- Job: carry a thruster's motor pod and its separate propeller duct on four posts, and keep them in line. The propeller has 1.5 mm of tip gap.
- Datum: the duct's front rim is x = 0, forward positive; the posts' shoulders are z = 0.
- Posts: M5 studs 6 mm long, at x = 25 and 95, y = ±26.
- Pod: its pylon has a flat foot, 75 × 20 mm, from x = 115 to 190, 64 mm from the propeller's axis. It has M5 threads at x = 136 and 168, 3 mm dowels at 125 and 177, and a 12 mm lead channel at 152, for a grommet that grips a 1.5 mm panel.
- Duct: 130 mm outside, x = -44 to 0, with M4 threads at x = -33 and -11 in its 4 mm wall.
- Below, a controller case lies 17 mm from the shoulders. Two rubber buffers, 16 × 25 mm, at x = 25 and 95 must press on it, squeezed by 3 mm.
- Loads on the axis: 113 N either way, 450 N aft in a grounding.
- Salt water. 300 a year.

The pod stands ahead of the posts and the duct behind them, so thrust bends this plate and tilts the propeller in its duct. Stiffness decides: aluminium is about 25 times stiffer than acetal. I mill it from 6061-T6, 10 mm thick, and anodise it.

Pockets 6.5 mm deep from below leave a 3.5 mm skin, a 6 mm rim, and full-depth bands where the posts screw in. The duct's radius is 65 mm and the deck lies 64 mm from the axis, so a cradle sunk 1 mm locates the duct. Its screws are countersunk 1 mm deeper than flush, which brings the tips of 12 mm screws level with the duct's bore.

The buffers, squeezed to 22 mm over a 17 mm gap, need holes 5 mm deep; at 15.5 mm across, these grip the rubber. At the lead channel the plate is sunk from above to 1.5 mm for the grommet.

CAD program (build123d, mm):

```python
"""Base plate."""

import math
from build123d import *

EDGE = 0.4  # broken edges and lead-ins of small bores
CLEAR = {3: 3.4, 4: 4.5, 5: 5.5}  # ISO 273 clearance holes
SINK = {3: 6.72, 4: 8.96, 5: 11.2}  # ISO 10642 heads
PITCH = {3: 0.5, 4: 0.7, 5: 0.8, 6: 1}
BEAM, BEAM_X, SIDE_R = 90, 63, 245
PLATE_ROUND = 1
BRACKET_X, BRACKET_T = 60, 8
POCKET_R = 5.5
POST_M = 5
POST_L = 40
POST_PITCH_X, POST_PITCH_Y = 70, 52
POST_HOLE = 7.3
BASE_Z = BRACKET_T + POST_L
BASE_T = 10
BASE_BEVEL = 2  # under the rim
STERN_X, STERN_R = -42, 5
BOW_X, BOW_FROM, BOW_R = 196, 165, 2.5
BASE_RIM, BASE_POCKET_DEPTH = 6, 6.5
BASE_POCKETS = [(-22, 20, 10), (34, 88, 4), (102, 138, 11)]  # from x, to x, distance from the middle
CRADLE_DEPTH, CRADLE_R = 1, 5
BUFFER_HOLE = 15.5
BUFFER_SUNK = 5
DUCT_D = 130
DUCT_L = 44
DUCT_ROUND = 1.2
DUCT_M, DUCT_SCREW_PITCH = 4, 22
DUCT_SUNK = 1  # brings the screws' tips flush with the bore
AXIS_Z = BASE_Z + BASE_T - CRADLE_DEPTH + DUCT_D / 2
DUCT_SCREWS = [(-DUCT_L - DUCT_SCREW_PITCH) / 2, (-DUCT_L + DUCT_SCREW_PITCH) / 2]
TAIL_X = 1
TAIL_L = 33
CAP_X = TAIL_X + TAIL_L
CAP_L = 11
TUBE_X = CAP_X + CAP_L
TUBE_SHOWN = 66
NOSE_X = TUBE_X + TUBE_SHOWN
CHANNEL_AT, CHANNEL_D = 41, 12
GROMMET_PANEL = 1.5
GROMMET_ROOM = 18
FOOT_M, FOOT_SCREW_AT = 5, 16  # either side of the channel
DOWEL_D = 3
DOWEL_IN_BASE = 6
DOWELS_AT = (-27, 25)
DOWEL_PILOT = 2.5
UP = (Align.CENTER, Align.CENTER, Align.MIN)
DOWN = (Align.CENTER, Align.CENTER, Align.MAX)


def half_beam(x):
    """Half the width of the boat outline at x."""
    return BEAM / 2 - SIDE_R + math.sqrt(SIDE_R**2 - (x - BEAM_X) ** 2)


def drill_tapped(plane, m, depth):
    """Cuts a blind tapped hole below the plane's origin: the thread, then the tap drill's run-out."""
    with Locations(plane):
        Cylinder(m / 2, depth, align=DOWN, mode=Mode.SUBTRACT)
        Cylinder((m - PITCH[m]) / 2, depth + 1.6 * PITCH[m], align=DOWN, mode=Mode.SUBTRACT)


def countersink(plane, m, depth, sunk=0):
    """Cuts a clearance hole for an ISO 10642 screw whose head lies flush in the plane, or sunk below it."""
    mouth = SINK[m] / 2 + sunk
    with Locations(plane):
        Cylinder(CLEAR[m] / 2, depth, align=DOWN, mode=Mode.SUBTRACT)
        Cone(m / 2, mouth, mouth - m / 2, align=DOWN, mode=Mode.SUBTRACT)


POSTS = [(i * POST_PITCH_X / 2, j * POST_PITCH_Y / 2) for i in (-1, 1) for j in (-1, 1)]
BUFFERS = [(BRACKET_X + i * POST_PITCH_X / 2, 0) for i in (-1, 1)]
CHANNEL_X = NOSE_X + CHANNEL_AT
FOOT_SCREWS = [-FOOT_SCREW_AT, FOOT_SCREW_AT]


def below(x, y, z=0):
    """A plane that looks down."""
    return Plane((x, y, z), x_dir=(1, 0, 0), z_dir=(0, 0, -1))


def boat_outline():
    """The base plate's plan."""
    with BuildSketch() as plan:
        with BuildLine():
            side = ThreePointArc(*[(x, half_beam(x)) for x in (STERN_X, BEAM_X, BOW_FROM)])
            TangentArc(side @ 1, (BOW_X, 0), tangent=side % 1)
            Line((STERN_X, 0), side @ 0)
            mirror(about=Plane.XZ)
        make_face()
        fillet(plan.vertices().group_by(Axis.X)[0], STERN_R)
        fillet(plan.vertices().sort_by(Axis.X)[-1], BOW_R)
    return plan.sketch


def base_pockets():
    with BuildSketch() as pockets:
        for start, end, inner in BASE_POCKETS:
            with Locations((start, inner)):
                Rectangle(end - start, BEAM, align=Align.MIN)
        with Locations((BEAM_X, BEAM / 2 - SIDE_R)):
            Circle(SIDE_R - BASE_RIM, mode=Mode.INTERSECT)
        fillet(pockets.vertices(), POCKET_R)
        mirror(about=Plane.XZ)
    return pockets.sketch


with BuildPart() as base:
    extrude(boat_outline(), BASE_T)
    fillet(base.edges().group_by(Axis.Z)[-1], PLATE_ROUND)
    chamfer(base.edges().group_by(Axis.Z)[0], BASE_BEVEL)
    extrude(base_pockets(), BASE_POCKET_DEPTH, mode=Mode.SUBTRACT)
    with BuildSketch(Plane.XY.offset(AXIS_Z - BASE_Z)) as cradle:  # the duct's seat
        Rectangle(DUCT_L + CRADLE_R, DUCT_D / 2, align=(Align.MAX, Align.MIN))
        with Locations((CRADLE_R - DUCT_ROUND, 0)):
            Rectangle(DUCT_L, DUCT_D / 2, align=(Align.MAX, Align.MIN))
        fillet(cradle.vertices().group_by(Axis.X)[-1].sort_by(Axis.Y)[-1], CRADLE_R)
    revolve(axis=Axis((0, 0, AXIS_Z - BASE_Z), (1, 0, 0)), mode=Mode.SUBTRACT)
    for x, y in POSTS:
        drill_tapped(below(BRACKET_X + x, y), POST_M, POST_HOLE)
    with Locations(*BUFFERS):
        Cylinder(BUFFER_HOLE / 2, BUFFER_SUNK, align=UP, mode=Mode.SUBTRACT)
        Cone(BUFFER_HOLE / 2 + EDGE, BUFFER_HOLE / 2, EDGE, align=UP, mode=Mode.SUBTRACT)
    for x in DUCT_SCREWS:
        countersink(below(x, 0), DUCT_M, BASE_T, DUCT_SUNK)
    for x in FOOT_SCREWS:
        countersink(below(CHANNEL_X + x, 0), FOOT_M, BASE_T)
    with Locations(*[(CHANNEL_X + x, 0) for x in DOWELS_AT]):
        Cylinder(DOWEL_PILOT / 2, BASE_T, align=UP, mode=Mode.SUBTRACT)
        with Locations((0, 0, BASE_T)):
            Cylinder(DOWEL_D / 2, DOWEL_IN_BASE, align=DOWN, mode=Mode.SUBTRACT)
    with Locations((CHANNEL_X, 0)):
        Cylinder(CHANNEL_D / 2, BASE_T, align=UP, mode=Mode.SUBTRACT)
        with Locations((0, 0, GROMMET_PANEL)):
            Cylinder(GROMMET_ROOM / 2, BASE_T, align=UP, mode=Mode.SUBTRACT)

result = base.part
```
